At each end of an indoor blimp's keel sits a small motor that pushes sideways. One design should serve both ends, with the motor pointing to port each time.

The keel is a carbon tube, 8 mm outside and 6 mm inside, and may be drilled. Datum: the centre of its end face. The motor's axis is level, square to the keel, and crosses the keel's line 13 mm beyond the datum. Four M2 screws on a 9 mm circle hold the motor's base and may enter by 2.5 mm. The bell turns and is 18.2 mm across; the motor is 11.4 mm high, with a 51 mm propeller on top that sweeps over the keel's end. Leave the shaft's end free.

Thrust is 0.33 N either way, torque 11 mN m at most. These are the keel's ends, so expect knocks. 10 a year.

Here the propeller passes over its own clamp, so the clamp has to stay low. The plate lies on the keel's centre plane, 4 mm thick, which puts the propeller's hub 13.4 mm to port of the keel's axis. The clamp screw's end reaches 9.2 mm, and the blades pass about 5 mm above it.

The sleeve is 18 mm long and slit. An M2 screw through it and the tube sets the motor level, and a closed end stops the keel. From there a neck 12 mm wide runs into the round plate. Thrust bends it with 0.33 × 13 = 4.3 N mm, or 0.13 MPa; the width is there for knocks.

Turned half round about the motor's axis, the part fits the other end with its motor still to port, so one file covers both. It is sintered in PA12. M2 × 6 screws enter the motor by 2 mm.

The model, in build123d:

```python
"""Tip mount. Caps an end of the keel, which comes from -x; its motor points to port, +y.

The origin is where the motor's axis crosses the keel's line, so the datum, the centre of the keel's end face, is at x = -13."""

from functools import cache
from build123d import *

KEEL_D = 8
TIP_X = 800
KEEL_END = TIP_X - 13
PLAY = 0.1
COLLAR_WALL = 2.2
LEAD_IN = 0.4
SLEEVE_SPAN = 13
SLEEVE_BOSS_D = 7
SLEEVE_HOLE = 2.2
EAR = 7.6
SLIT = 1.8
SCREW_OUT = 4.3
M2_HOLE = 2.4
M2_NUT_AF = 4.1
NUT_SINK = 1.6
SMALL = dict(d=18.2, h=11.4, base=15.7, stator=14, stack=4, shaft=1.5, stud=5, seat=7.5, mx=9, my=9, thread=2, deep=2.5, bearing=(2, 5, 2))  # outrunner 1404
MOTOR_TURN = 45  # of the screw cross on its plate
PLATE_T = 4
TIP_COLLAR_L, TIP_NECK_W = 18, 12
UP = (Align.CENTER, Align.CENTER, Align.MIN)
DOWN = (Align.CENTER, Align.CENTER, Align.MAX)


def sleeve_r(d):
    return (d + PLAY) / 2 + COLLAR_WALL


SLEEVE_SCREW, SLEEVE_NUT = Pos(0, -SLEEVE_SPAN / 2) * Rot(90, 0, 0), Pos(0, SLEEVE_SPAN / 2) * Rot(-90, 0, 0)


@cache
def nut_seat(hole=M2_HOLE, reach=EAR):
    """Room for an M2 nut that stands on z = 0, and for its screw."""
    with BuildPart() as room:
        with BuildSketch():
            RegularPolygon(M2_NUT_AF / 2, 6, major_radius=False)
        extrude(amount=3)
        Cylinder(hole / 2, reach, align=DOWN)
    return room.part


@cache
def bore(d, length, mouths):
    """A hole along +z, with a lead-in at its top or at both ends."""
    r = d / 2
    with BuildPart() as room:
        Cylinder(r, length, align=UP)
        with Locations((0, 0, length)):
            Cone(r, r + LEAD_IN, LEAD_IN, align=DOWN)
        if mouths == 2:
            Cone(r + LEAD_IN, r, LEAD_IN, align=UP)
    return room.part


@cache
def collar(d, length):
    with BuildPart() as body:
        Cylinder(sleeve_r(d), length, rotation=(0, 90, 0))
        chamfer(body.edges().filter_by(GeomType.CIRCLE), 0.5)
    return body.part


@cache
def collar_room(d, length):
    """Bore and slit."""
    hole = Plane.YZ.offset(-length / 2) * bore(d + PLAY, length, 2)
    with BuildPart() as room:
        add(hole)
        Box(length, SLIT, d / 2 + SCREW_OUT + EAR, align=DOWN)
    return room.part


def sleeve(place, d, length, screw_x=0):
    """The bodies and the rooms of a collar whose screw goes through the tube, so that washer and nut only press the nylon onto it."""
    with BuildPart() as boss:
        with Locations(SLEEVE_SCREW):
            Cylinder(SLEEVE_BOSS_D / 2, SLEEVE_SPAN + NUT_SINK, align=DOWN)
    across = place * Pos(screw_x, 0)
    return [place * collar(d, length), across * boss.part], [place * collar_room(d, length), across * SLEEVE_NUT * nut_seat(SLEEVE_HOLE, SLEEVE_SPAN)]


TIP_COLLAR = Pos(KEEL_END - TIP_X - TIP_COLLAR_L / 2, 0, 0)
TIP_SEAT = Location(Plane((0, PLATE_T / 2, 0), (1, 0, 0), (0, 1, 0))) * Rot(0, 0, MOTOR_TURN)


def motor_holes(motor):
    return [(motor["mx"] / 2, 0), (-motor["mx"] / 2, 0), (0, motor["my"] / 2), (0, -motor["my"] / 2)]


def motor_plate(motor, thickness, hole, opening):
    """The plate under a motor's base, and the room for its four screws and the shaft's end."""
    with BuildPart() as plate:
        Cylinder(motor["d"] / 2, thickness, align=DOWN)
    with BuildPart() as room:
        with Locations(*motor_holes(motor)):
            Cylinder(hole / 2, thickness, align=DOWN)
        Cylinder(opening / 2, thickness, align=DOWN)
    return plate.part, room.part


plate, holes = motor_plate(SMALL, PLATE_T, M2_HOLE, 4)
body, rooms = sleeve(TIP_COLLAR, KEEL_D, TIP_COLLAR_L)
stop = KEEL_END - TIP_X
with BuildPart() as mount:
    add([*body, TIP_SEAT * plate])
    with Locations(Plane.YZ.offset(stop - 0.5)):
        Cone(sleeve_r(KEEL_D), KEEL_D / 2, 3, align=UP)
    Box(0.5 - stop, PLATE_T, TIP_NECK_W, align=(Align.MAX, Align.CENTER, Align.CENTER))
    add([*rooms, TIP_SEAT * holes], mode=Mode.SUBTRACT)

result = mount.part
```
